A spraying drone stands on tubular legs under a sloping frame. This part joins a front leg to the frame rail above it. Measure from the centre of the leg's top end, x forward, z up.

Requirements:
- The leg is a 25 mm tube, upright and straight for 46 mm below its top. Two M4 bolts cross it sideways, 8 and 20 mm below the top.
- The rail's underside is 30 mm wide and rises 6.8° toward the front. It offers two M6 threads, at x −65, z 65 and at x 36, z 77.
- A 2.5 g landing pushes the leg up with 625 N, and sideways with 300 N midway between its two bolts.
- Light enough to fly; wet, with farm chemicals.
- 1,000 a year.

The rail is some 70 mm above the leg's end, and slopes. A block milled from 6061-T6 plate bridges both in one piece; the profile is cut from the side, then the leg's bore is made from below, and the part is anodised.

The block is 30 mm wide, like the rail. Its bore is 25.25 mm and 34 mm deep, so both cross bolts lie inside it and the leg's end has a solid stop.

An 8 mm flange follows the rail's slope and spreads the two M6 screws 102 mm apart. The sideways 300 N acts about 87 mm below the rail. That makes 26 N·m, which pries over half the width, 15 mm, with 1.7 kN, or 0.9 kN a screw.

Between bore and flange the load needs only two struts. A window with 6 mm corners leaves 7 mm on each side of it and takes out the idle metal.

The part in CadQuery (millimetres):

```python
"""Front leg socket. The leg's axis is z, with z = 0 at the bore's mouth, 34 mm below the leg's top end."""

import cadquery as cq

CLEAR = {3: 3.4, 4: 4.5, 5: 5.5, 6: 6.6}
LEAD_IN = 0.4
FRAME_Z, LEVEL_STEP = 535, 35  # height of the rails' middle, and their rise from there to CROSS_X
RAIL_W = 30
RAIL_H = 70
CROSS_X = 295
SOCKET_SCREWS = (218, 320)  # inner and outer, along the rail
SKID_D = 25
SKID_TOP = 461
LEG_X = 286
LEG_SOCKET_Z, LEG_BOLTS = 427, (441, 453)

RAIL = cq.Plane(
    origin=(-LEG_X, 0, FRAME_Z - LEG_SOCKET_Z),
    xDir=(CROSS_X, 0, LEVEL_STEP),
    normal=(-LEVEL_STEP, 0, CROSS_X),
)


def under_rail(along, down=0):
    """A point under the rail, in a leg socket's coordinates: the leg's axis is z, its mouth at z = 0."""
    at = RAIL.toWorldCoords((along, 0, -RAIL_H / 2 - down))
    return (at.x, at.z)


SOCKET_FLANGE = 8
SOCKET_WINDOW = [(-41, 44), (8, 44), (8, 92), (-41, 86)]

inner, outer = SOCKET_SCREWS[0] - 8, SOCKET_SCREWS[1] + 8


def flange(x):
    (x0, z0), (x1, z1) = under_rail(outer, SOCKET_FLANGE), under_rail(inner, SOCKET_FLANGE)
    return (x, z0 + (x - x0) * (z1 - z0) / (x1 - x0))


def corner(x, z):
    return cq.selectors.NearestToPointSelector((x, 0, z))


points = [
    (-14, 0),
    (15, 0),
    flange(15),
    under_rail(outer, SOCKET_FLANGE),
    under_rail(outer),
    under_rail(inner),
    under_rail(inner, SOCKET_FLANGE),
    flange(-48),
    (-48, 42),
]
side = cq.Workplane("XZ", origin=(0, RAIL_W / 2, 0))

body = (
    side.polyline(points).close().extrude(RAIL_W)
    .edges(corner(*flange(15))).fillet(4.5)
    .edges(corner(*flange(-48))).fillet(4.5)
    .edges(corner(-48, 42)).fillet(8)
)
window = side.polyline(SOCKET_WINDOW).close().extrude(RAIL_W).edges("|Y").fillet(6)

# the leg's bore, with a lead-in
bore = cq.Workplane("XY").circle((SKID_D + 0.25) / 2).extrude(SKID_TOP - LEG_SOCKET_Z)
body = body.cut(window).cut(bore).faces("<Z").edges("%CIRCLE").chamfer(LEAD_IN)

rail_screws = (
    cq.Workplane(RAIL)
    .workplane(offset=-RAIL_H / 2 - SOCKET_FLANGE)
    .pushPoints([(x, 0) for x in SOCKET_SCREWS])
    .circle(CLEAR[6] / 2)
    .extrude(SOCKET_FLANGE)
)
leg_bolts = (
    side.pushPoints([(0, z - LEG_SOCKET_Z) for z in LEG_BOLTS])
    .circle(CLEAR[4] / 2)
    .extrude(RAIL_W)
)

result = body.cut(rail_screws).cut(leg_bolts)
```
